- Purpose: fixes one landing leg under a quadcopter's body plate.
- Datum: where the leg's axis meets the plate's underside.
- The leg is a carbon tube, 16 mm outside, leaning outwards by 25 degrees. Its end stops 5.5 mm from the datum along the axis, and it has a 2.6 mm cross hole 6.5 mm from that end, level.
- The plate has holes for M2.5 screws on a 26 mm square round the datum, and a 14 mm hole at its centre for leads that may run down the leg.
- A battery's side lies 16 mm inboard, from 8 mm below the plate downwards.
- Loads at the plate: 12 N m from a sideways force; or, when the skid lands on one end, 6.3 N m sideways and 8.7 N m lengthways together.
- Legs are replaced in the field. Outdoor use.
- 1,000 a year.

The leaning seat, flange and lug would take several millings; a moulding in PA6-GF30 gives them in one shot, and 1,000 a year justify the tool.

A landing on one end pulls hardest on one of the four screws: (6.3 + 8.7) N m / (2 x 26 mm) = 288 N. Threads cut in nylon would wear, so the flange has 3.5 mm holes, 4 mm deep, for brass inserts.

The leg enters 19 mm. The moulded bore has draft, so it is made undersize and drilled to 16 mm; the drill's cone is the leg's stop. A 1.6 mm slit and an M2.5 screw in the inboard lug close the collar, and a 2.6 mm cross hole takes a bolt that keys the leg. The lug stays clear of the battery because the whole socket leans away from it.

A 13 mm way for leads opens through the flange. A pocket thins the plastic behind the lug.

CAD program (build123d, mm):

```python
"""Leg socket."""

import math
from build123d import *

LEG_D = 16
DRAFT = 1
EDGE = 0.4                   # chamfers and lead-ins
M25_HOLE = 2.8
KEY_HOLE = 2.6               # close round an M2.5 screw that keys a tube against turning
INSERT_D, INSERT_L = 3.5, 4  # heat-set insert M2.5
SPLAY = 25
LEG_SCREWS = 26
FOOT, FOOT_SHIFT, FOOT_CORNER, LEG_ROOT_R = (36, 34), -1.8, 3, 1  # the socket's flange
LEG_COLLAR, LEG_COLLAR_L, LEG_SHOULDER = 21.4, 24.5, 5.5
LEG_LUG_W, LEG_LUG_X, LEG_SLIT, LEG_SLIT_L = 10, -17.4, 1.6, 15
LEG_POCKET_X, LEG_POCKET, LEG_POCKET_DEPTH = -12.3, (6.4, 5), 17
LEG_CORE_D, LEG_WAY_D, DRILL_POINT = LEG_D - 0.8, 13, 118
LEG_PINCH_X, LEG_PINCH_Z = -13.6, -20
LEG_KEY_Z = -12              # a cross bolt keys the leg to its socket
LEG_SIGHT_Z, LEG_SIGHT_D = -13, 2
FOOT_RISE = (FOOT[0] / 2 - FOOT_SHIFT) * math.tan(math.radians(SPLAY)) + 0.3
SEAT = Plane.XY.rotated((0, SPLAY, 0))  # the bottom plate's underside, seen from the leg socket
LOW = (Align.CENTER, Align.CENTER, Align.MIN)
HIGH = (Align.CENTER, Align.CENTER, Align.MAX)


def tan(degrees):
    return math.tan(math.radians(degrees))


def corners(x, y):
    return [(i * x / 2, j * y / 2) for i, j in ((1, 1), (-1, 1), (-1, -1), (1, -1))]


def core_out(size, height):
    with BuildPart() as pocket:
        with BuildSketch():
            RectangleRounded(*size, 1)
        extrude(amount=height, taper=2 * DRAFT)
    return pocket.part


def leg_socket_rooms():
    """What the mould forms from the seat's side: the hole for leads and a pocket behind the lug."""
    with BuildPart() as rooms:
        with BuildSketch(Plane.XY.offset(-LEG_SHOULDER)):
            Circle(LEG_WAY_D / 2)
        extrude(amount=2 * FOOT_RISE, taper=-DRAFT)
        with Locations(Location((LEG_POCKET_X, 0, FOOT_RISE), (180, 0, 0))):
            add(core_out(LEG_POCKET, LEG_POCKET_DEPTH))
    return rooms.part


def leg_socket_blank():
    """The leg socket as moulded, along its leg's axis."""
    with BuildPart() as socket:
        with BuildSketch(Plane.XY.offset(FOOT_RISE)):
            with Locations((FOOT_SHIFT, 0)):
                RectangleRounded(*FOOT, FOOT_CORNER)
        extrude(amount=-3 * FOOT_RISE, taper=DRAFT)
        split(bisect_by=SEAT.offset(-INSERT_L))
        with BuildSketch(Plane.XY.offset(FOOT_RISE)):
            RegularPolygon(LEG_COLLAR / 2, 8, major_radius=False, rotation=22.5)
            Rectangle(-LEG_LUG_X, LEG_LUG_W, align=(Align.MAX, Align.CENTER))
        extrude(amount=-FOOT_RISE - LEG_COLLAR_L, taper=0.6 * DRAFT)
        split(bisect_by=SEAT, keep=Keep.BOTTOM)
        underside = socket.faces().filter_by(SEAT).sort_by(Axis(SEAT.origin, SEAT.z_dir))[0]
        fillet(underside.inner_wires()[0].edges(), LEG_ROOT_R)
        with BuildSketch(Plane.XY.offset(-LEG_SHOULDER)):
            Circle(LEG_CORE_D / 2)
        extrude(amount=-LEG_COLLAR_L, taper=-0.6 * DRAFT, mode=Mode.SUBTRACT)
        with BuildSketch(Plane.XY.offset(LEG_SLIT_L - LEG_COLLAR_L)):
            Rectangle(FOOT[0], LEG_SLIT, align=(Align.MAX, Align.CENTER))
        extrude(amount=-LEG_SLIT_L, taper=-0.6 * DRAFT, mode=Mode.SUBTRACT)
        add(leg_socket_rooms(), mode=Mode.SUBTRACT)
    return socket.part


with BuildPart() as socket:
    add(leg_socket_blank())
    with Locations((0, 0, -LEG_SHOULDER)):  # drilled to size; the leg stops on the drill's cone
        Cylinder(LEG_D / 2, LEG_COLLAR_L, align=HIGH, mode=Mode.SUBTRACT)
        Cone(LEG_D / 2, 0, LEG_D / 2 / tan(DRILL_POINT / 2), align=LOW, mode=Mode.SUBTRACT)
    with Locations((0, 0, -LEG_COLLAR_L)):
        Cone(LEG_D / 2 + EDGE, LEG_D / 2, EDGE, align=LOW, mode=Mode.SUBTRACT)
    with Locations(*[SEAT * Pos(x, y) for x, y in corners(LEG_SCREWS, LEG_SCREWS)]):
        Cylinder(INSERT_D / 2, INSERT_L, align=HIGH, mode=Mode.SUBTRACT)
    with Locations(Plane.XZ * Pos(LEG_PINCH_X, LEG_PINCH_Z)):
        Cylinder(M25_HOLE / 2, LEG_LUG_W, align=LOW, mode=Mode.SUBTRACT)
        Cylinder(INSERT_D / 2, LEG_LUG_W, align=HIGH, mode=Mode.SUBTRACT)
    with Locations(Plane.XZ * Pos(0, LEG_KEY_Z)):
        Cylinder(KEY_HOLE / 2, FOOT[1], mode=Mode.SUBTRACT)
    with Locations(Plane.YZ * Pos(0, LEG_SIGHT_Z)):
        Cylinder(LEG_SIGHT_D / 2, LEG_COLLAR, align=LOW, mode=Mode.SUBTRACT)

result = socket.part
```
